Hold a 5.5 kg battery down in a lobby robot, and carry the wheel driver above it. The battery is 142 wide, 236 long and 76 high, centred on the robot's axis, and slides out to the rear. Heights count from the tray that it stands on. The tray has 4.5 mm holes at x ±87, y 35 and 99, for M4 screws from below. A foam pad, 90 × 24 and 5.5 thick, should be squeezed to 4 on the battery's top. The driver weighs 420 g and is 30 high; its base is 134 × 76, with M4 holes at x ±61, y 37 and 97. Round posts leave 100 to each side of the axis, and driver and all must stay below 140. In a van the robot may lie on its side, which puts 54 N on one flank. One per robot, 2,000 a year.

A bridge over the pack does both jobs, so I fold a top-hat from 2 mm steel, laser-cut and zinc-plated, with four bends.

Inside it is 144 mm wide, 1 mm clear of the battery on each side, and 80 mm high, which squeezes the pad to 4 mm. Its feet end at 96 mm, 4 mm short of the posts. It is 90 mm long, enough for the driver's base. The driver's top comes to 82 + 30 = 112 mm, below the 140 allowed.

Lying on its side, the pack bears on the rear end of one leg, because its middle lies 22 mm behind the strap: 54 × 112/90 = 67 N there, and 13 N the other way at the front end of the other leg. The 67 N acts about 40 mm up: 2.7 N m. If only half the leg's length carries it, the section is 45 × 2²/6 = 30 mm³ and the stress 90 MPa. Mild steel yields at 235 MPa, so the leg holds.

Nobody can hold a nut under the driver or beside the battery. All eight fixing holes are therefore 5.4 mm, for M4 clinch nuts. Those under the driver stand 2 mm into the 4 mm gap, so the battery still slides past.

The model, in CadQuery:

```python
"""Battery strap. It stands on the tray at z = 0, and is drawn about its own middle, which lies at y = 67 from the robot's axis."""

import cadquery as cq


def four(x, y, about=(0, 0)):
    return [(about[0] + i * x, about[1] + k * y) for i, k in ((1, 1), (-1, 1), (-1, -1), (1, -1))]


PLATE_Z = 32
PLATE_T = 4
BATTERY = (142, 236, 76)
FOAM_T = 4
TRAY_T = 2
TRAY_WING = 96
STRAP_W = 90
STRAP_SCREWS = four(87, 32)
DRIVER_SCREWS = four(61, 30)
CLINCH_HOLE = 5.4
PLATE_TOP = PLATE_Z + PLATE_T
STRAP_Z = PLATE_TOP + TRAY_T + BATTERY[2] + FOAM_T


def drill(places, d, depth):
    """Flat-bottomed holes, down from each place."""
    return cq.Workplane("XY").pushPoints(places).circle(d / 2).extrude(-depth)


def hat(leg, foot, height, t, width):
    """A top-hat section across x, standing on z = 0; leg is the middle of its uprights."""
    inner, outer = leg - t / 2, leg + t / 2
    body = (
        cq.Workplane("XZ")
        .polyline([
            (-foot, 0), (-inner, 0), (-inner, height), (inner, height), (inner, 0), (foot, 0),
            (foot, t), (outer, t), (outer, height + t), (-outer, height + t), (-outer, t), (-foot, t),
        ])
        .close()
        .extrude(width / 2, both=True)
    )
    bends = [(inner, 0, 2 * t), (outer, t, t), (inner, height, t), (outer, height + t, 2 * t)]
    for x, z, radius in bends:
        for side in (-1, 1):
            corner = cq.selectors.NearestToPointSelector((side * x, 0, z))
            body = body.edges("|Y").edges(corner).fillet(radius)
    return body


height = STRAP_Z - PLATE_TOP - TRAY_T
result = (
    hat(BATTERY[0] / 2 + 1 + TRAY_T / 2, TRAY_WING, height, TRAY_T, STRAP_W)
    .cut(drill([(x, y, TRAY_T) for x, y in STRAP_SCREWS], CLINCH_HOLE, TRAY_T))
    .cut(drill([(x, y, height + TRAY_T) for x, y in DRIVER_SCREWS], CLINCH_HOLE, TRAY_T))
)
```
